The front of a floor-cleaning robot rests on one small roller that must follow every turn. This piece holds the roller and swivels in the body. Heights are from the floor and radii from the swivel axis, in mm.
- Body: a round well with its mouth at height 14, radius 16.3 there and 16.1 at the top. Its ceiling is at 26, with an ABS thrust face of radius 4 at 25.
- Swivel pin: steel, 4 diameter. It comes down through the thrust face to 17.2 and must be held fast in this piece.
- Roller: 16 diameter, 12 wide, on a steel axle 2 x 20 with one knurled end. It trails the swivel axis.
- Load: the robot's full 18 N at worst.
- Floor edges up to 13 high strike it from the front, and it must ride up them.
- Hair, grit and damp; no maintenance. 100,000 a year.

It turns on an ABS face without grease, so I choose acetal, injection moulded. A raised boss of only 3.1 mm radius touches the thrust face, which keeps the friction's lever short against the roller's 8 mm of trail.

The outside is a round cup of 15.3 mm radius. In any position it leaves the same gap of about 1 mm to the well, so there are no corners to catch hair. The roller reaches 16 mm from the axis, and a window in the cup lets it out at the back.

Two inner cheeks carry the axle. At its height they are 1.9 mm thick, so 18 N gives 18 / (2 x 2 x 1.9) = 2.4 MPa. The axle's holes are 1.96 mm, for a press fit, and are cored by two side pins in the mould. The swivel pin presses into a 3.92 mm bore in a boss that reaches down to 17.

The leading side is cut off at 40 degrees, from 3 mm above the floor up to about 13 mm, as a skid for floor edges.

The model, in FreeCAD:

```python
"""Caster fork."""

import math

import FreeCAD as App
import Part
from FreeCAD import Vector

SIDES = (-1, 1)
DRAFT = 0.6
TRAIL = 8
ROLLER_R = 8
ROLLER_W = 12
FORK_R = 15.3
FORK_FOOT = 3
FORK_TOP = 25


def drafted(x0, x1, y0, y1, z0, z1, draft=DRAFT):
    """The outline has its size at z0 and narrows by the draft toward z1."""
    a, b, height = (x1 - x0) / 2, (y1 - y0) / 2, abs(z1 - z0)
    inset = height * math.tan(math.radians(draft))
    solid = Part.makeWedge(-a, 0, -b, -b + inset, -a + inset, a, height, b, b - inset, a - inset)
    solid.rotate(Vector(0, 0, 0), Vector(1, 0, 0), 90 if z1 > z0 else -90)
    solid.translate(Vector((x0 + x1) / 2, (y0 + y1) / 2, z0))
    return solid


def profile_face(points):
    """A face in the XZ plane from (x, z) points."""
    corners = [Vector(x, 0, z) for x, z in points]
    return Part.Face(Part.makePolygon(corners + corners[:1]))


def spun(profile):
    """A profile of (radius, z) turned about an upright axis."""
    return profile_face(profile).revolve(Vector(0, 0, 0), Vector(0, 0, 1), 360)


def across(points, y0, y1):
    """An outline in (x, z), drawn out from y0 to y1."""
    return profile_face(points).translated(Vector(0, y0, 0)).extrude(Vector(0, y1 - y0, 0))


def bore(diameter, z0, z1, lead):
    """A hole from z0 to z1, with a lead-in at z0."""
    r, way = diameter / 2, math.copysign(1, z1 - z0)
    return spun([(0, z0), (r + lead, z0), (r, z0 + way * lead), (r, z1), (0, z1)])


def axle_pin(side):
    start = ROLLER_W / 2 - 0.3
    return Part.makeCylinder(0.98, 45 - start, Vector(TRAIL, side * start, ROLLER_R), Vector(0, side, 0))


fork = spun([
    (0, FORK_TOP),
    (3.1, FORK_TOP),
    (3.1, FORK_TOP - 1),
    (14, FORK_TOP - 1),
    (FORK_R - 0.2, FORK_TOP - 2),
    (FORK_R, FORK_FOOT),
    (FORK_R - 1.6, FORK_FOOT),
    (FORK_R - 1.8, FORK_TOP - 2.8),
    (3.7, FORK_TOP - 2.8),
    (3.6, 17),
    (0, 17),
])

# the roller trails out through the ring
fork = fork.cut(drafted(TRAIL, FORK_R + 1, -ROLLER_W / 2 - 1, ROLLER_W / 2 + 1, FORK_FOOT, 2 * ROLLER_R))

cheeks = []
for s in SIDES:
    y = s * (ROLLER_W / 2 + 1.3)
    cheek = drafted(-16, 16, y - 1.1, y + 1.1, FORK_TOP - 2.8, FORK_FOOT)
    round_limit = Part.makeCylinder(FORK_R - 0.8, FORK_TOP - FORK_FOOT, Vector(0, 0, FORK_FOOT))
    cheeks.append(cheek.common(round_limit))
fork = fork.multiFuse(cheeks).removeSplitter()

# the leading side is a skid for thresholds
fork = fork.cut(across([(-20, 17.5), (-3, FORK_FOOT), (-3, 0), (-20, 0)], -20, 20))

fork = fork.cut(bore(3.92, FORK_TOP, 17, 0.3))
for side in SIDES:
    fork = fork.cut(axle_pin(side))

result = fork.removeSplitter()
Part.show(result)
```
